At the front of a robot's forearm a hose bundle leaves a fixed sleeve and turns with the wrist at up to 175°/s; a two-piece guard turns with it and closes the sleeve's mouth, and this is the half without the bundle's way out. Take the forearm's axis and the back face of the bar that carries the guard as datum. The sleeve, 324 mm inside, ends 58 mm behind that face; the forearm tube is 158 mm across here, with larger flanges at both ends; the bundle reaches a radius of 141 mm inside; and the bar has 9 mm holes at 95 mm to the side, 13 and 30 mm above the axis. 1,500 a year, among weld spatter.

The forearm's flanges are larger than its tube, so a closed ring could never be slid on. Half a cup can, and sand-cast A356 gives the curved rim and flat front in one piece, with only two holes to machine.

- The rim is 300 mm outside and reaches 64 mm back. It overlaps the sleeve by 6 mm, with 12 mm of air all round, so nothing rubs. That ring of air is open to the front, though, and is about a fifth of the sleeve's mouth: the guard keeps out most of the spatter, not all.
- Inside, the rim measures 283 to 286 mm and just clears the bundle.
- The front wall is about 8 mm thick. Its opening of 167 to 168 mm leaves nearly 5 mm round the forearm tube. The bar's 9 mm holes are only 17 mm apart, and let the half tip by 3.4° before its screws are tight; its opening would then drop by 5.6 mm, onto the tube. So it is tightened over 4 mm packing on the tube, which is then drawn out.
- Rim and parting faces all slope, so that the pattern draws from the sand.
- Two M8 threads go through the front wall behind the bar's holes.

CAD program (build123d, mm):

```python
"""Upper roll guard. z runs forward along the forearm's axis and y points up; the back face of the bar is at z = 670."""

import math
from typing import NamedTuple
from build123d import *

X, Y, Z = Vector(1, 0, 0), Vector(0, 1, 0), Vector(0, 0, 1)
CENTRE = ((0, 0),)
PITCH = {3: 0.5, 4: 0.7, 5: 0.8, 6: 1, 8: 1.25, 10: 1.5, 12: 1.75, 16: 2, 36: 2}  # ISO 261; M36 is fine
CLEARANCE = {3: 3.4, 4: 4.5, 5: 5.5, 6: 6.6, 8: 9, 10: 11, 12: 13.5, 16: 17.5}  # ISO 273
HEAD = {3: 5.5, 4: 7, 5: 8.5, 6: 10, 8: 13, 10: 16, 12: 18, 16: 24}  # ISO 4762
DRAFT = 1.5


class Holes(NamedTuple):
    """Drilled from the face against its z. kind: "clear", "tap" or "ream"."""

    face: Location
    spots: tuple
    d: float
    depth: float
    kind: str = "clear"
    through: bool = True


class Seat(NamedTuple):
    """A milled round, standing on its floor. Within the diameter inner there is no metal to cut."""

    face: Location
    d: float
    inner: float
    high: float
    lead: float = 0
    spots: tuple = CENTRE


class Pocket(NamedTuple):
    """A milled outline, standing on its floor."""

    face: Location
    corners: tuple
    high: float
    spots: tuple = CENTRE


class Bolts(NamedTuple):
    """Screws whose heads bear on the face, with the holes that they need."""

    face: Location
    spots: tuple
    m: int
    grip: float
    length: float

    @property
    def clear(self):
        return Holes(self.face, self.spots, CLEARANCE[self.m], self.grip)

    @property
    def tapped(self):
        return Holes(self.face * Pos(0, 0, -self.grip), self.spots, self.m, self.length - self.grip + 2 * PITCH[self.m], "tap", False)

    def tapped_through(self, wall):
        return self.tapped._replace(depth=wall, through=True)

    def sunk(self, depth):
        return Seat(self.face, HEAD[self.m] + 2, 0, depth, spots=self.spots)

    @property
    def places(self):
        return [self.face * Pos(*spot) for spot in self.spots]


def axis(frame, origin, z, x=None):
    """A place in the frame, with its z along the given way."""
    return frame * Location(Plane(origin, x_dir=x or (Y if abs(z.X) > 0.9 else X), z_dir=z))


def grid(xs, ys):
    return tuple((x, y) for x in xs for y in ys)


def oblong(x0, x1, y0, y1, r=0):
    return (x0, y0, r), (x1, y0, r), (x1, y1, r), (x0, y1, r)


def within(place, *features):
    """The features as seen from the piece that stands at this place."""
    seen = []
    for feature in features:
        plane = Plane(place.inverse() * feature.face)
        origin, x, z = (tuple(round(v, 9) + 0.0 for v in vector) for vector in (plane.origin, plane.x_dir, plane.z_dir))
        seen.append(feature._replace(face=Location(Plane(origin, x_dir=x, z_dir=z))))
    return seen


SHOULDER_OUT, SHOULDER_UP = 285, 650
LOWER_ARM = 1150
ELBOW_OFFSET = 250
LEAN, RISE = 30, 20
FLOOR = Location()
SHOULDER = Pos(SHOULDER_OUT, 0, SHOULDER_UP)
ARM = SHOULDER * Rot(0, -LEAN, 0)
ELBOW = ARM * Pos(0, 0, LOWER_ARM) * Rot(0, LEAN - RISE, 0)
FORE = ELBOW * Pos(0, 0, ELBOW_OFFSET)
ROLL_LINE = axis(FORE, (0, 0, 0), X)  # z runs along the forearm
CLAMP_LOW = 33
ROLL_RING_FRONT = 670
ROLL_RING_EXIT = -55
ROLL_RING = [(286, 606), (300, 606), (296, ROLL_RING_FRONT, 6), (168, ROLL_RING_FRONT), (167, 662), (283, 661, 5)]
BAR_SHEET = 9.53
ROLL_RING_BOLTS = [Bolts(ROLL_LINE * Pos(0, 0, ROLL_RING_FRONT + BAR_SHEET), grid([95], [13 * side, 30 * side]), 8, BAR_SHEET, 18) for side in (1, -1)]
ALONG_X = axis(FLOOR, (0, 0, 0), X)
SIDE_VIEW = axis(FLOOR, (0, 0, 0), -Y)


def outline(corners, place=FLOOR):
    """A sketch through corners (x, y) or (x, y, radius)."""
    points = [Vector(corner[0], corner[1]) for corner in corners]
    bends = []
    for k, (corner, point) in enumerate(zip(corners, points)):
        back, on = (points[k - 1] - point).normalized(), (points[(k + 1) % len(points)] - point).normalized()
        half, radius = math.radians(back.get_angle(on)) / 2, sum(corner[2:])
        if radius:
            leg, crown = radius / math.tan(half), radius / math.sin(half) - radius
            bends.append((point + back * leg, point + (back + on).normalized() * crown, point + on * leg))
        else:
            bends.append((point,))
    with BuildSketch(Plane(place)) as sketch:
        with BuildLine():
            for bend, following in zip(bends, bends[1:] + bends[:1]):
                if len(bend) > 1:
                    ThreePointArc(*bend)
                Line(bend[-1], following[0])
        make_face()
    return sketch.sketch


def prism(corners, low, high, place=FLOOR, mode=Mode.ADD):
    extrude(outline(corners, place * Pos(0, 0, low)), high - low, dir=Plane(place).z_dir, mode=mode)


def block(x0, x1, y0, y1, z0, z1, r=0, place=FLOOR, mode=Mode.ADD):
    prism(oblong(x0, x1, y0, y1, r), z0, z1, place, mode)


def drafted(corners, low, high, place=FLOOR, mode=Mode.ADD):
    """A prism that narrows by the draft from low to high."""
    face = outline(corners).face()
    face = face if face.normal_at().Z * (high - low) > 0 else -face
    add(place * Pos(0, 0, low) * Solid.extrude_taper(face, Z * (high - low), DRAFT), mode=mode)


def revolved(profile, place=FLOOR, mode=Mode.ADD):
    """A body of revolution about z, through (diameter, z) or (diameter, z, radius)."""
    section = outline([(point[0] / 2, *point[1:]) for point in profile], place * SIDE_VIEW)
    revolve(section, Axis(place.position, Plane(place).z_dir), mode=mode)


def cutter(cut):
    """What one seat, pocket or hole takes away."""
    with BuildPart(mode=Mode.PRIVATE) as tool:
        if isinstance(cut, Pocket):
            prism(cut.corners, 0, cut.high)
        elif isinstance(cut, Seat):
            mouth = [(cut.d, cut.high - cut.lead), (cut.d + 2 * cut.lead, cut.high)] if cut.lead else [(cut.d, cut.high)]
            revolved([(cut.inner, 0), (cut.d, 0), *mouth, (cut.inner, cut.high)])
        elif cut.kind == "tap" and not cut.through:
            core, floor = round(cut.d - PITCH[cut.d] + 0.01, 1), -cut.depth - 2 * PITCH[cut.d]
            revolved([(0, floor - 0.3 * core), (core, floor), (core, -cut.depth), (cut.d, -cut.depth), (cut.d, 0), (0, 0)])
        else:
            floor = -cut.depth - cut.through
            revolved([(0, floor - 0.3 * cut.d * (not cut.through)), (cut.d, floor), (cut.d, 0), (0, 0)])
    return tool.part


def machine(cuts):
    """Takes the seats, pockets and holes out of the piece that is being built."""
    tools = []
    for cut in cuts:
        tool = cutter(cut)
        tools += [cut.face * Pos(*spot) * tool for spot in cut.spots]
    if tools:
        add(tools, mode=Mode.SUBTRACT)


UPPER_GUARD_CUTS = within(ROLL_LINE, ROLL_RING_BOLTS[0].tapped_through(9))


def roll_guard_casting(side):
    """One half of the cup that turns with the wrist; the lower one has the harness's way out."""
    toward_exit = Rot(0, 0, ROLL_RING_EXIT)
    with BuildPart() as guard:
        revolved(ROLL_RING)
        drafted(oblong(85, 160, CLAMP_LOW, CLAMP_LOW + 12, 3), ROLL_RING_FRONT, ROLL_RING_FRONT + 42, toward_exit)
        block(85, 160, CLAMP_LOW, CLAMP_LOW + 12, ROLL_RING_FRONT - 7, ROLL_RING_FRONT, 3, toward_exit)
        block(93, 190, -CLAMP_LOW, CLAMP_LOW - 2, 600, ROLL_RING_FRONT + 1, 24, toward_exit, Mode.SUBTRACT)
        prism([(0.5 * side, 590), (4 * side, 724), (-200 * side, 724), (-200 * side, 590)], -200, 200, ALONG_X, Mode.SUBTRACT)
    return guard.part


side = 1
cuts = UPPER_GUARD_CUTS

with BuildPart() as guard:
    add(roll_guard_casting(side))
    machine(cuts)

result = guard.part
```
